- Presses the free end of a drive belt into a second belt, tooth into tooth, at the top of a robot's leg, so that it can't jump under a peak pull of 460 N.
- Belts: 16 mm wide, 5 mm tooth pitch, rubber with glass cord.
- The clamp lies in a plastic slot, 16.4 mm wide, 55 mm long and open at its lower end, with 3.7 mm of depth behind the belt's back.
- Two M4 screws come from behind, on the slot's centre line and 32 mm apart, and press with up to 200 N each.
- It must come out when the belt is changed.
- Indoors; four a year.

Screw tips would dig into the belt and hold only the teeth beneath them, so a stiff plate spreads their force. At 45 mm long it covers nine teeth, and the peak pull comes to 460 / 9 = 51 N a tooth. It is as wide as the belt, 16 mm, and so slides freely in the slot.

Thickness is set by bending. With 200 N from each screw and even pressure from the belt, the moment at mid-length is about 950 N mm. On a 16 × 3 mm section that is 40 MPa, low for stainless 304, and 3 mm still leaves room to slip the plate in behind the belt.

The plate needs no holes, since the screws only push on it and the slot keeps it in place sideways. Lengthwise only the screws' grip holds it: the slot is open below, and with both screws loose the plate drops 7 mm, onto the head of the cable tie that straps the belts there. Its top edge is then below the middle of the upper screw. Once that tie is cut, the plate slides out. It is cut by laser with 2 mm corner radii and tumbled, because a sharp edge would cut into the belt's back.

The model, in FreeCAD:

```python
"""Belt clamp."""

import FreeCAD as App
import Part
from FreeCAD import Vector

BELT_W = 16
BELT_CLAMP = (3, 45)


def rounded(w, h, r, thickness):
    box = Part.makeBox(w, h, thickness, Vector(-w / 2, -h / 2, 0))
    corners = [e for e in box.Edges if abs(e.CenterOfMass.z - thickness / 2) < 1e-6]
    return box.makeFillet(r, corners)


result = rounded(BELT_W, BELT_CLAMP[1], 2, BELT_CLAMP[0])
Part.show(result)
```
